This cover closes the electronics end of a gripper. Positions are (right, up) seen from outside, from the middle of the housing's lower edge; depths are from its joint face.

The housing is 26 × 55 mm. The head above it stands out 5.4 mm, and the cover should end flush with that, except at the lead. M2 threads lie at (±8.5, 2.5), and at (0, 52.5) on a lug 11.4 mm wide that stands out 3.8 mm. A 2 mm locating hole is at (0, 2.5). Wires inside reach 3.8 mm out.

It must provide for:
- a 4.5 mm lead at (0, 14.5), with a rubber grommet 11 × 4.5 mm and a crimped ferrule 5.7 × 2 mm, which will be tugged;
- a 2 mm hex key at (−7, 45.5), reaching a shaft end 5.5 mm inside, the hole closed by an M3 screw;
- two 2 mm light pipes at (4.5, 35.3) and (4.5, 38.5).

The gripper's base is a mounting face, which the cover must not touch. IP40, 60 °C, 1,500 a year.

So many bosses and holes in a thin shell suit moulding, and 1,500 a year can carry the tool. PC-ABS stands 60 °C. Walls are 1.4 mm, which leaves 4.0 mm inside for the wires.

The lead needs more depth than the shell has, so a boss stands out 7.5 mm. Its seat narrows from 10.2 to 10 mm and squeezes the 11 mm grommet. The outer hole is only 4.8 mm, so a tug pulls the ferrule against the grommet and the grommet against the boss's end wall. The boss is round, 13 mm across, which leaves 1.4 mm all round the seat. At 16 mm wide, its left and right walls would be 2.9 mm thick, twice the rest, and would show sink marks.

The key hole runs through a boss 8.5 mm long. It guides the key, gives the M3 screw its thread, and stops 2.4 mm short of the shaft. The thread is tapped after moulding.

A 12.6 mm window clears the lug; its edges lean 4° because the mould halves shut there. The lower edge sits 0.15 mm above the mounting face, and the gate hides in a pocket there. The top edge lies at 54.8 mm, 0.2 mm below the head's underside. A moulding this long can come out 0.1 mm over, and at 60 °C it outgrows the aluminium housing by another 0.1 mm, so at 55.0 mm it could jam there. The slit is well under the 1 mm that IP40 allows. A small peg locates the cover before its three countersunk screws go in.

The part in CadQuery (millimetres):

```python
"""Control cover."""

from math import dist, radians, tan
import cadquery as cq

BODY_L = 53.8
BODY_W = 26
BODY_R = 2
HOUSING_L = 43
HOUSING_H = 55
END_X = HOUSING_L / 2
LEAD_IN = 0.3
SHUT_OFF = 4  # degrees of lean on the edges of a moulded window, where the two halves of its mould meet
EAR_W = 11.4
EAR_X = 25.3
WORM_Y = 7
WORM_Z = 45.5
COVER_T, COVER_WALL, COVER_INNER_R, DRAFT = (BODY_L - HOUSING_L) / 2, 1.4, 0.4, 0.75
COVER_SCREW_Y, COVER_SCREW_Z0, COVER_SCREW_Z1, COVER_BOSS_D = 8.5, 2.5, 52.5, 4.2
EAR_GAP = EAR_W + 1.2  # at the joint face
COVER_LIFT = 0.15  # the housing alone bears on the mounting face
COVER_TOP = HOUSING_H - 0.2  # stays clear of the head when the moulding is over size and hot
GATE_POCKET_W, GATE_POCKET_H, GATE_POCKET_Y, COVER_SILL_Y = 5, 1, 0.6, 1.5  # keeps the gate's vestige off the mounting face
GEAR_COVER_SCREWS = [(u, z) for z in (COVER_SCREW_Z0, COVER_SCREW_Z1) for u in (-COVER_SCREW_Y, COVER_SCREW_Y)]
CONTROL_COVER_SCREWS = [*GEAR_COVER_SCREWS[:2], (0, COVER_SCREW_Z1)]
M2_CLEAR = 2.2
FLAT_HEAD_D, FLAT_HEAD_H, RIM_PLAY = {2: 3.8, 3: 5.5}, {2: 1.2, 3: 1.65}, 0.1  # ISO 14581
PEG_D, PEG_L, PEG_AT = 2, 1.5, (0, COVER_SCREW_Z0)
CABLE_Z, CABLE_D, BOSS_D, BOSS_H, BOSS_CROWN = 14.5, 4.5, 13, 7.5, 0.4  # a low crown, as the end wall takes the tug
BUSH_D = 10
BUSH_SEAT = COVER_T + BOSS_H - COVER_WALL
RELEASE_AT, RELEASE_BOSS_D, RELEASE_BOSS_L = (-WORM_Y, WORM_Z), 5.8, 8.5
LAMPS = [(4.5, 38.5), (4.5, 35.3)]
PIPE_D = 2
PIPE_HOLE = 2.1
LAMP_BOSS_L = 2.8


def countersink_d(m):
    """Across the mouth of a 90 degree cone that takes a countersunk head flush."""
    return m + 2 * FLAT_HEAD_H[m]


def turned(profile):
    """A piece about z, from its half section through (radius, z)."""
    return cq.Workplane("XZ").polyline(profile).close().revolve(360, (0, 0), (0, 1))


def cover_outside():
    return (
        cq.Workplane("XY")
        .moveTo(0, COVER_LIFT)
        .rect(BODY_W, COVER_TOP - COVER_LIFT, centered=(True, False))
        .extrude(COVER_T, taper=DRAFT)
        .faces(">Z")
        .edges("|Y")
        .fillet(BODY_R)
    )


def cover_hollow(plan, draft):
    """From the joint face to the inside of the outer wall, with its inside corners rounded."""
    return (
        cq.Workplane("XY")
        .placeSketch(plan)
        .extrude(COVER_T - COVER_WALL, taper=draft)
        .edges()
        .filter(lambda edge: edge.Center().z > 0.01)
        .fillet(COVER_INNER_R)
    )


def cover_room(bosses):
    """The hollow of a cover, round its screw bosses, with a window for the housing's ear and a pocket for the gate"""
    plan = (
        cq.Sketch()
        .push([(0, (COVER_SILL_Y + COVER_TOP - COVER_WALL) / 2)])
        .rect(BODY_W - 2 * COVER_WALL, COVER_TOP - COVER_WALL - COVER_SILL_Y)
        .push([(u, 0) for u, _ in bosses])
        .slot(2 * COVER_SCREW_Z0, COVER_BOSS_D, 90, mode="s")
        .push([(PEG_AT[0], 0)])
        .slot(2 * COVER_SCREW_Z0, PEG_D, 90, mode="s")
    )
    window = cq.Sketch().push([(0, HOUSING_H - 1)]).rect(EAR_GAP, 2 * COVER_SCREW_Z0)
    gate_pocket = (
        cq.Workplane("XY")
        .moveTo(0, GATE_POCKET_Y - 1.2 / 2)
        .rect(GATE_POCKET_W, 1.2)
        .extrude(GATE_POCKET_H, taper=SHUT_OFF)
    )
    return cover_hollow(plan, DRAFT).union(cover_hollow(window, SHUT_OFF)).union(gate_pocket)


def moulded_countersunk(m, clear, depth):
    """On a stepped pin: a short bore for the head's rim, its cone, and the hole, tapered where a screw passes through it."""
    rim, mouth, top = (FLAT_HEAD_D[m] + RIM_PLAY) / 2, countersink_d(m) / 2, clear / 2 + (0.012 * depth if clear > m else 0)
    return turned([(0, 0), (rim, 0), (rim, rim - mouth), (top, top - mouth), (clear / 2, -depth), (0, -depth)])


def cover_peg():
    return cq.Solid.makeCone(PEG_D / 2 - 0.08, PEG_D / 2 - 0.04, PEG_L, cq.Vector(*PEG_AT, -PEG_L))


def inner_boss(d, length, at):
    """A drafted boss that hangs from a cover's outer face."""
    drop = length - COVER_WALL
    return cq.Solid.makeCone(
        d / 2 - drop * tan(radians(1.5)), d / 2, drop, cq.Vector(*at, COVER_T - COVER_WALL - drop)
    )


def cable_boss():
    crown = [(0, 0), (BOSS_D, 0), (BOSS_D, BOSS_H - 3 * BOSS_CROWN), (BOSS_D / 4, BOSS_H), (0, BOSS_H)]
    return cq.Workplane("XY").circle(BOSS_D / 2).extrude(BOSS_H, taper=2 * DRAFT).intersect(turned(crown))


def bush_room():
    """The seat of the cable bush"""
    return cq.Solid.makeCone(
        BUSH_D / 2 + 0.1,
        BUSH_D / 2,
        BUSH_SEAT - COVER_T + COVER_WALL,
        cq.Vector(0, CABLE_Z, COVER_T - COVER_WALL),
    )


cover = (
    cover_outside()
    .union(cable_boss().translate((0, CABLE_Z, COVER_T)))
    .cut(cover_room(CONTROL_COVER_SCREWS[:2]))
    .union(inner_boss(RELEASE_BOSS_D, RELEASE_BOSS_L, RELEASE_AT))
)

screw_boss = (  # bears on the ear
    cq.Workplane("XY", origin=(*CONTROL_COVER_SCREWS[2], EAR_X - END_X))
    .circle(COVER_BOSS_D / 2)
    .extrude(BODY_L / 2 - EAR_X - 0.5)
)
lamp_boss = (
    cq.Workplane("XY", origin=(LAMPS[0][0], (LAMPS[0][1] + LAMPS[1][1]) / 2, COVER_T - COVER_WALL))
    .slot2D(dist(*LAMPS) + PIPE_D + 2.2, PIPE_D + 2.2, 90)
    .extrude(COVER_WALL - LAMP_BOSS_L, taper=2)
)
cover = cover.union(screw_boss).union(lamp_boss).union(cover_peg()).cut(bush_room())

cable_r = (CABLE_D + 0.3) / 2
cable_hole = turned(
    [(0, 0), (cable_r + LEAD_IN, 0), (cable_r, -LEAD_IN), (cable_r, -COVER_WALL), (0, -COVER_WALL)]
)
cover = cover.cut(cable_hole.translate((0, CABLE_Z, COVER_T + BOSS_H)))

for u, z in CONTROL_COVER_SCREWS:
    cover = cover.cut(moulded_countersunk(2, M2_CLEAR, COVER_T).translate((u, z, COVER_T)))
cover = cover.cut(moulded_countersunk(3, 3, RELEASE_BOSS_L).translate((*RELEASE_AT, COVER_T)))
cover = cover.cut(cq.Workplane("XY").pushPoints(LAMPS).circle(PIPE_HOLE / 2).extrude(COVER_T))

result = cover
```
